- Two of these fix a steering cylinder's link plate to a pad on its aluminium barrel. Heights count from the pad's face.
- Plate: 9.53 mm thick, with a 12.5 H7 hole for each screw. A 20 mm recess leaves a seat for the head at 4.53 mm.
- Pad: a smooth 12.5 H7 seat 4.5 mm deep, then an M12 × 1.25 thread down to 20 mm.
- Locking disc: 16.5 mm diameter, midway between the two screws, which stand 33 mm apart. Its underside is at 7.33 mm, and it must clamp on both heads.
- Load: the link pulls the plate sideways, off centre and in both directions. The outer screw sees 8.2 kN across its axis.
- Tightening: 60 Nm, from above, inside the recess.
- Environment: salt spray.
- Quantity: 4,000 a year.

A standard M12 screw would stand loose in a 12.5 mm hole, and the plate could shift under 8.2 kN. This one has a fitted shank of 12.48 mm, 7.6 mm long, which passes through the plate and stands 3.1 mm deep in the pad. Clamping friction takes much of the load. If the shank took it all, its shear would be 8,200 / 122 = 67 MPa.

The thread ends 18 mm below the pad's face, so 13.5 mm of it holds in the aluminium and the tip stays clear of the end of the tapping.

The head has an 18.5 mm rim, 2.8 mm high. The locking disc overlaps it by 1 mm, and the head steps in to 16 mm above it to let the disc pass. An 8 mm key socket takes the 60 Nm, since no spanner fits in the recess.

It is turned from 17-4PH bar, with thread and shank in one chucking so that they share an axis. The socket is broached.

The model, in OpenSCAD:

```openscad
// Plate screw. z = 0 is the underside of its head, 4.53 mm above the pad's face.

$fn = 96;

POINT = tan(31);  // slope of a drill point
PAD_SCREW = 12;
SHANK_SEAT = [12.5, 4.5];  // H7, for the plate screws' fitted shanks
// plate screw; a socket is [key, depth]; 60 Nm
SCREW_RIM = [18.5, 2.8];
SCREW_TOP = [11, 6];
SCREW_SOCKET = [8, 4.5];
SCREW_HEAD = [SCREW_RIM, [SCREW_RIM[0] - 2.5, SCREW_RIM[1]], SCREW_TOP];
SCREW_L = 22.5;
SCREW_FIT = [SHANK_SEAT[0] - 0.02, 7.6];
SCREW_SHANK = [
    [PAD_SCREW - 1.6, -SCREW_L],
    [PAD_SCREW, 0.8 - SCREW_L],
    [PAD_SCREW, -SCREW_FIT[1] - 0.4],
    [SCREW_FIT[0], -SCREW_FIT[1]],
    [SCREW_FIT[0], 0],
    [SCREW_RIM[0], 0]
];
eps = 0.01;


// A body of revolution about z, from [diameter, z] points.
module turned(profile) {
    rotate_extrude()
        polygon([for (p = profile) [p[0] / 2, p[1]]]);
}

// What a drill takes out, from z = 0 downward.
module drilled(d, depth) {
    turned([[0, eps], [d, eps], [d, -depth], [0, -depth - POINT * d / 2]]);
}

// What drill and broach take out for a hexagon key, from z = 0 downward.
module key_socket(key, depth) {
    translate([0, 0, -depth])
        linear_extrude(depth + eps)
            circle(r = key / 2 / cos(30), $fn = 6);
    drilled(key + 0.2, depth + 0.5);
}


difference() {
    turned(concat([[0, -SCREW_L]], SCREW_SHANK, SCREW_HEAD, [[0, SCREW_TOP[1]]]));
    translate([0, 0, SCREW_TOP[1]])
        key_socket(SCREW_SOCKET[0], SCREW_SOCKET[1]);
}
```
